The owner of a toy quadcopter must be able to change a propeller with a small screwdriver. This small part stays on the rotor shaft and receives the propeller.

Datum: end face of the fixed bearing tube, 3.6 mm across, measuring away from it.

- Shaft: 1.4 mm, knurled to 1.46, ending at 5.6 mm. It must keep 0.2 mm of end float in all, half of it here, and that float is adjusted when this part goes on.
- Propeller: a hexagonal socket with its mouth at 1.3 mm and its floor at 12.1 mm. It is 3.89 mm across flats at the mouth and 3.66 at the floor. The floor is 1.2 mm thick and passes a 1.4 x 5 mm thread-forming screw.
- Load: 4.5 mN m and 0.45 N of pull, at up to 5,800 rpm.
- 240,000 a year.

The part is pressed on a knurl at one end and takes a thread-forming screw at the other. Acetal suits both: it is springy, slides well on the tube's end, and hardly changes with damp. It is injection moulded.

The bore is 1.35 mm, 0.11 under the knurl. At a radius of 0.7 mm the torque means 6.4 N on the knurl, spread over its length. The bore runs 0.6 mm past the shaft's end, so the part can be pushed on until the float is right without bottoming.

A collar 5.4 mm across and 1.2 mm thick faces the tube and carries the propeller's hub. The hexagon above it measures 3.6 mm across flats at its end and widens with the draft to match the socket, with 0.06 mm of play.

The screw enters 3.8 mm into a 1.1 mm pilot hole 4.4 mm deep. Solid plastic, 1.5 mm thick, stays between that hole and the shaft's bore.

The part in CadQuery (millimetres):

```python
"""Propeller adapter.

The tube's end, from which the brief measures, lies at z = -15.4; the brief's distances run from there toward -z.
"""

import math
import cadquery as cq

DRAFT = 0.6
SLOPE = math.tan(math.radians(DRAFT))
SCREW_L = 5
PILOT = 1.1
TIP_ROOM = 0.6  # pilot hole beyond a screw's tip
WEB = 1.2
PRESS = 0.05
LEAD_IN = 0.3
SHAFT_TOP = 10
SHAFT_L = 31
SHAFT_END_D = 1.4
END_FLOAT, BORE_ROOM = 0.2, 0.6  # the adapter is pressed on against a feeler blade; its bore runs on past the shaft
TUBE_END = -15.4
ADAPTER_L = 12
ADAPTER_HEX = 3.6
COLLAR_D = 5.4
COLLAR_L = 1.2
ADAPTER_TOP = TUBE_END - END_FLOAT / 2


def hexagon(flats):
    """The adapter's drafted hexagon, flats across at its end."""
    root = ADAPTER_TOP - COLLAR_L
    length = ADAPTER_L - COLLAR_L
    root_flats = flats + 2 * length * SLOPE
    return (
        cq.Workplane(cq.Plane(origin=(0, 0, root), xDir=(1, 0, 0), normal=(0, 0, -1)))
        .polygon(6, root_flats / math.cos(math.pi / 6))
        .extrude(length, taper=DRAFT)
    )


def make_propeller_adapter():
    bore_d = SHAFT_END_D - PRESS
    bore_depth = ADAPTER_TOP - (SHAFT_TOP - SHAFT_L - BORE_ROOM)
    return (
        hexagon(ADAPTER_HEX)
        .faces("<Z").edges().chamfer(LEAD_IN)
        .faces(">Z").workplane(origin=(0, 0, 0)).circle(COLLAR_D / 2).extrude(COLLAR_L)
        .faces(">Z").workplane(origin=(0, 0, 0)).cskHole(bore_d, bore_d + 2 * LEAD_IN, 90, depth=bore_depth)
        .faces("<Z").workplane(origin=(0, 0, 0)).hole(PILOT, depth=SCREW_L + TIP_ROOM - WEB)
    )


result = make_propeller_adapter()
```
